This is the load floor of a pallet carrier, ten a year. A pallet of 1,219 x 1,016 and 1,100 kg is dragged on from the front and lashed down.

Measure from the deck's middle. The floor lies on aluminium beams 30 wide at x -1075, -858, -302, 190, 498, 1004 and 1098. All but the one at 190, which stops at y ±392, have M8 threads at y ±118 and ±355, and the two end beams also at ±612. Edge cleats have M6 threads at x -990, -578, -70, 268 and 750, y ±634. Side rails below end at x ±1120, y ±655. A nose panel starts at x 1126, 0.5 higher than the floor. The floor also closes the hull below: a sponge strip seals against its underside round x -1060 to 1083, y ±400, and inside that line only M8 screws with O-rings under their heads may pierce it. Straps up to 75 wide must pass down through the floor on both sides of the beams at -858, -302, 498 and 1004, near y ±560. It lives outdoors.

Nothing may stand up in the pallet's way, so the floor is one flat sheet, 2,240 x 1,310, flush with the rails. All 38 screws are countersunk, and the front edge is bevelled 3 in case a pallet board dips at the gap.

The thickness follows from the clear span, 526 between the beams at -858 and -302. The pallet presses with 10,800 / (1,219 x 1,016) = 0.0087 MPa. As a simply supported strip, 6 mm plate bears 0.0087 x 526² / 8 / 6 = 50 MPa. Outside y 392 the span is 770, and a strip there would bear 107 MPa. Both lie well inside 5052-H32, which also stands weather.

Strap slots of 18 x 135 lie 38 either side of each lashing beam, clear of the beam itself. Between the two the plate stays whole: a slot there would open onto the beam, so no strap could pass and it would only hold water and grit. The laser cuts outline and slots; the screw holes are drilled in a jig. The laser leaves square edges, which can cut a taut strap and let the pallet loose. So the edges of all 16 slots are rounded 3 above and below, to a half circle, with a corner-rounding cutter that goes round each slot from both faces.

CAD program (FreeCAD, mm):

```python
"""Deck plate."""

import FreeCAD as App
import Part
from FreeCAD import Vector

BOTH = (-1, 1)
CLEAR = {3: 3.4, 4: 4.5, 5: 5.5, 6: 6.6, 8: 9, 10: 11, 12: 13.5, 14: 15, 16: 17, 20: 21}
SUNK_HEAD = 2.24
DECK_X = 1120
DECK_HALF = 655
DECK_T = 6
RAIL_T = 6
BEAM_W = 30
RAIL_IN = DECK_HALF - RAIL_T
EDGE_BEVEL = 3  # on the edges that the pallet meets
RING_XS = (-858, -302, 498, 1004)
END_BEAM_XS = (-1075, 1098)
DECK_SCREW_YS = (-355, -118, 118, 355)
EDGE_SCREW_Y = 612
CLEAT_XS = (-990, -578, -70, 268, 750)
STRAP_SLOTS, STRAP_Y = ((-38, 18, 135), (38, 18, 135)), 562  # offset, width, length
SLOT_ROUND = DECK_T / 2 - 0.01  # a half circle, so that no edge cuts a strap; the 0.01 keeps a sliver of face between the two roundings, which the modeller needs


def rounded_block(x, y, width, length, radius):
    """A block as thick as the deck, centred on (x, y), with rounded upright edges."""
    block = Part.makeBox(width, length, DECK_T, Vector(x - width / 2, y - length / 2, 0))
    return block.makeFillet(radius, [e for e in block.Edges if e.BoundBox.ZLength > DECK_T / 2])


def countersunk(points, m, depth, under=0.1):
    """Cutters for countersunk holes, down from the deck's top."""
    r = CLEAR[m] / 2
    sink = round(SUNK_HEAD * m + 2 * under, 1)
    profile = [(0, 0), (sink / 2, 0), (r, r - sink / 2), (r, -depth), (0, -depth), (0, 0)]
    face = Part.Face(Part.makePolygon([Vector(x, 0, z) for x, z in profile]))
    tool = face.revolve(Vector(0, 0, 0), Vector(0, 0, 1), 360)
    return [tool.translated(Vector(x, y, DECK_T)) for x, y in points]


def bevel(x, way, top, half):
    """The corner to take off a panel's upper edge at x, which faces ahead (1) or astern (-1)."""
    corners = [(x - way * EDGE_BEVEL, top), (x, top - EDGE_BEVEL), (x, top), (x - way * EDGE_BEVEL, top)]
    face = Part.Face(Part.makePolygon([Vector(px, -half, pz) for px, pz in corners]))
    return face.extrude(Vector(0, 2 * half, 0))


CLEAT_Y = RAIL_IN - BEAM_W / 2
DECK_SCREWS = [(x, y) for x in RING_XS + END_BEAM_XS for y in DECK_SCREW_YS] + [(x, s * EDGE_SCREW_Y) for x in END_BEAM_XS for s in BOTH]
CLEAT_SCREWS = [(x, s * CLEAT_Y) for x in CLEAT_XS for s in BOTH]
DECK_BORES = countersunk(DECK_SCREWS, 8, DECK_T) + countersunk(CLEAT_SCREWS, 6, DECK_T)

part = rounded_block(0, 0, 2 * DECK_X, 2 * DECK_HALF, 3)
part = part.cut([
    rounded_block(x + offset, s * STRAP_Y, width, length, 3)
    for offset, width, length in STRAP_SLOTS
    for x in RING_XS
    for s in BOTH
])

# only the strap slots are cut so far
slot_edges = [
    edge
    for face in part.Faces if face.BoundBox.ZLength < 0.001
    for wire in face.Wires if not wire.isSame(face.OuterWire)
    for edge in wire.Edges
]
part = part.makeFillet(SLOT_ROUND, slot_edges)

part = part.cut(bevel(DECK_X, 1, DECK_T, DECK_HALF))
part = part.cut(DECK_BORES)

result = part
Part.show(result)
```
